- The straight middle of a robot's forearm, between two cast ends whose shoulders stand 124 mm apart.
- Each end enters with an 18 mm spigot, 49.8 × 34.8 mm, with 8.4 mm corners and slightly crowned broad faces.
- Each spigot has six M3 threads 6 mm from its shoulder: two on each broad face, 10 mm either side of the middle, and one on each narrow face.
- The skin continues the ends' outline of 57 × 42 mm. A rubber band, 12 mm wide, must cover each row of screws.
- Bending: up to 90 N m from the elbow motor, across the 57 mm width.
- Inside lies a coiled cable with a plug.
- Workshop air, IP54, touched by people.
- 1,000 a year; a longer arm section may share the profile.

A constant section with a cable inside suggests extrusion. The same 6063 profile can be sawn to other lengths, which helps pay for the die at this volume.

An extruded bore isn't close enough for bonding. The wall is therefore drawn at 3.8 mm, and each end is milled out to 3.5 mm for 19 mm. That leaves 0.08 mm round the spigot for epoxy.

Outside, each end is cut back 0.7 mm over 12 mm to seat the band. Six countersunk holes lie in the middle of that strip. On the narrow faces the heads are 0.2 mm under its floor. On the broad faces the crown has dropped 0.13 mm at the screws, so the heads there are about flush, which the soft band allows.

The weakest place is this strip, where 2.8 mm of wall remains. With corners and holes taken off, its section modulus is about 5,300 mm³, so 90 N m gives 17 MPa. The alloy yields at ten times that, and the spigot inside helps too.

The model, in CadQuery:

```python
"""Forearm tube."""

import math
import cadquery as cq

FOREARM = 260
BAND_W = 12
TUBE_W = 57
TUBE_D = 42
TUBE_CORNER = 12
TUBE_CROWN = 400  # radius of the broad faces
NECK_X = 51  # a tube starts so far from its joint's axis
FLARE = (60, 85)  # the forearm's cast wrist end goes from round to the tube's section, measured from the first wrist joint's axis
CLEAR = {2.5: 2.9, 3: 3.4, 4: 4.5, 5: 5.5, 6: 6.6}
SINK = {3: 6.72, 4: 8.96}  # heads of ISO 10642
TUBE_SUNK = 0.2
TUBE_WALL, EXTRUDED_WALL = 3.5, 3.8  # the ends are milled out to fit the spigots
REBATE = 0.7  # under a link band
SPIGOT = 18  # reaches into the tube
TUBE_SCREW_Y = 10
FOREARM_TUBE = FOREARM - NECK_X - FLARE[1]


def screw_hole(d, depth, sink):
    """The cutter of a countersunk hole that goes in against z; sink is the diameter of the countersink."""
    r = d / 2
    flank = [(sink / 2 + 0.1, 0.1), (r, r - sink / 2), (r, -depth)]
    points = [(0, 0.2), (flank[0][0], 0.2), *flank, (0, -depth)]
    return cq.Workplane("XZ").polyline(points).close().revolve(360, (0, 0, 0), (0, 1, 0))


def tube_section(inset=0):
    """The links' section: crowned broad faces, straight sides and round corners."""
    half, top, crown = TUBE_W / 2 - inset, TUBE_D / 2 - inset, TUBE_CROWN - inset
    side = top - crown + math.sqrt(crown**2 - half**2)
    return (
        cq.Sketch()
        .arc((half, side), (0.0, top), (-half, side))
        .segment((-half, side), (-half, -side))
        .arc((-half, -side), (0.0, -top), (half, -side))
        .close()
        .assemble()
        .vertices()
        .fillet(TUBE_CORNER - inset)
        .reset()
    )


def across(x):
    return cq.Workplane("YZ", origin=(x, 0, 0))


def tube_screw_places(x):
    """Six places round a tube's end, on the floor of its rebate."""
    broad = [(a, y, TUBE_D / 2 - REBATE) for a in (0, 180) for y in (-TUBE_SCREW_Y, TUBE_SCREW_Y)]
    narrow = [(a, 0, TUBE_W / 2 - REBATE) for a in (90, 270)]
    return [
        cq.Location((x, 0, 0)) * cq.Location((0, 0, 0), (1, 0, 0), a) * cq.Location((0, y, z))
        for a, y, z in broad + narrow
    ]


length = FOREARM_TUBE

tube = (
    across(0)
    .placeSketch(tube_section(REBATE))
    .extrude(length)
    .union(across(BAND_W).placeSketch(tube_section()).extrude(length - 2 * BAND_W))
    .cut(across(0).placeSketch(tube_section(EXTRUDED_WALL)).extrude(length))
)
for x, inward in ((0, 1), (length, -1)):
    tube = tube.cut(across(x).placeSketch(tube_section(TUBE_WALL)).extrude(inward * (SPIGOT + 1)))

screw = screw_hole(CLEAR[3], TUBE_WALL, SINK[3] + 2 * TUBE_SUNK).val()
for place in tube_screw_places(BAND_W / 2) + tube_screw_places(length - BAND_W / 2):
    tube = tube.cut(cq.Workplane(obj=screw.moved(place)))

result = tube
```
